Inside a robot's wrist, a short hollow shaft carries a bevel gear at one end and a spur pinion at the other. Design the carrier for its bearings. y runs along that shaft from the wrist's middle plane.

The housing is bored Ø76 from y = 38 to 59, then Ø107 outward to 66. A loose shim, 0.5 nominal, lies on the seat at 59 and sets the bevel gear's mesh.

The bearings are a needle bearing 35 × 42 × 12 at y = 29 to 41, and a double-row ball bearing 30 × 47 × 13 at 48 to 61, which holds the shaft both ways. The shaft is Ø35 up to y = 48. The bevel gear's back is at 26, and a second one turns close by, so keep within Ø54 below y = 44.

The pinion's Ø84 teeth start at y = 68. Its hub reaches in to the ball bearing at y = 61, Ø34 up to 64 and Ø42 from there on. The pinion is already on the shaft at assembly. Loads are about 1 kN at 2,660 rpm, in grease. 120 a year.

Both bearings must share one axis, so one turned piece of 42CrMo4 holds them, and the whole shaft goes in as a unit.

A Ø50 nose starts at y = 28, 2 mm behind the bevel gear, and keeps a 4 mm wall round the needle bearing. Behind it the bore narrows to Ø38. That clears the Ø35 shaft and leaves a shoulder for the ball bearing's outer ring. A circlip groove at y = 61 holds the ring from the other side, so the shaft can't move along.

A Ø75.96 pilot centres the cartridge in the housing, and a Ø106 flange, 6.5 thick, clamps the shim.

The pinion is in the way of the screws, so four M5 stand on Ø94. Their heads clear its Ø84 tip circle by 0.75 mm and can be driven past it. They are sunk 4.5 mm and end at y = 66.5, short of the pinion's face.

The part in CadQuery (millimetres):

```python
"""Cross cartridge, turned about Z: z here is the brief's y."""

import cadquery as cq

LEAD_IN = 0.5
SLIP = 0.04


def housed(outside):
    """The N7 bore that grips an outer ring."""
    return outside - 0.015


SLEEVE_BEARING_OUTSIDE = 47  # double-row ball bearing 3906
NEEDLE_BEARING_OUTSIDE, NEEDLE_BEARING_WIDTH = 42, 12  # drawn cup needle bearing HK3512
CHEEK_Y = 44
GEAR_FLOOR = 66
SHIM = 0.5
TRUNNION_PILOT, TRUNNION_FLANGE, TRUNNION_SEAT, TRUNNION_HEADS = 76, 106, 59, 61.5

# radii and heights of the turned steps
bottom, flange_z = 28, TRUNNION_SEAT + SHIM
body, pilot, flange = 50 / 2, (TRUNNION_PILOT - SLIP) / 2, TRUNNION_FLANGE / 2
needle_bore, needle_end = (NEEDLE_BEARING_OUTSIDE - 0.05) / 2, 29 + NEEDLE_BEARING_WIDTH
waist, waist_end = 38 / 2, 48
sleeve_bore = housed(SLEEVE_BEARING_OUTSIDE) / 2

outside = [
    (body - LEAD_IN, bottom),
    (body, bottom + LEAD_IN),
    (body, CHEEK_Y),
    (pilot - LEAD_IN, CHEEK_Y),
    (pilot, CHEEK_Y + LEAD_IN),
    (pilot, flange_z),
    (flange - LEAD_IN, flange_z),
    (flange, flange_z + LEAD_IN),
    (flange, GEAR_FLOOR - LEAD_IN),
    (flange - LEAD_IN, GEAR_FLOOR),
]
inside = [
    (needle_bore + LEAD_IN, bottom),
    (needle_bore, bottom + LEAD_IN),
    (needle_bore, needle_end),
    (waist + LEAD_IN, needle_end),
    (waist, needle_end + LEAD_IN),
    (waist, waist_end - LEAD_IN),
    (waist + LEAD_IN, waist_end),
    (sleeve_bore, waist_end),
    (sleeve_bore, GEAR_FLOOR - LEAD_IN),
    (sleeve_bore + LEAD_IN, GEAR_FLOOR),
]
piece = (
    cq.Workplane("XZ")
    .polyline(outside + inside[::-1])
    .close()
    .revolve(360, (0, 0, 0), (0, 1, 0))
)

# circlip groove in the sleeve bearing's bore
clip_d, clip_z, clip_width = 49.5, 61, 1.85
piece = piece.cut(
    cq.Workplane("XY", origin=(0, 0, clip_z)).circle(clip_d / 2).extrude(clip_width)
)

# M5 trunnion bolts, with their heads sunk in the flange
bolt_clear, bolt_sink = 5.5, 10
screw_holes = (
    cq.Workplane("XY", origin=(0, 0, GEAR_FLOOR))
    .polarArray(94 / 2, 45, 360, 4)
    .circle(bolt_clear / 2)
    .extrude(-8)
)
head_holes = (
    cq.Workplane("XY", origin=(0, 0, GEAR_FLOOR))
    .polarArray(94 / 2, 45, 360, 4)
    .circle(bolt_sink / 2)
    .extrude(TRUNNION_HEADS - GEAR_FLOOR)
)

result = piece.cut(screw_holes).cut(head_holes)
```
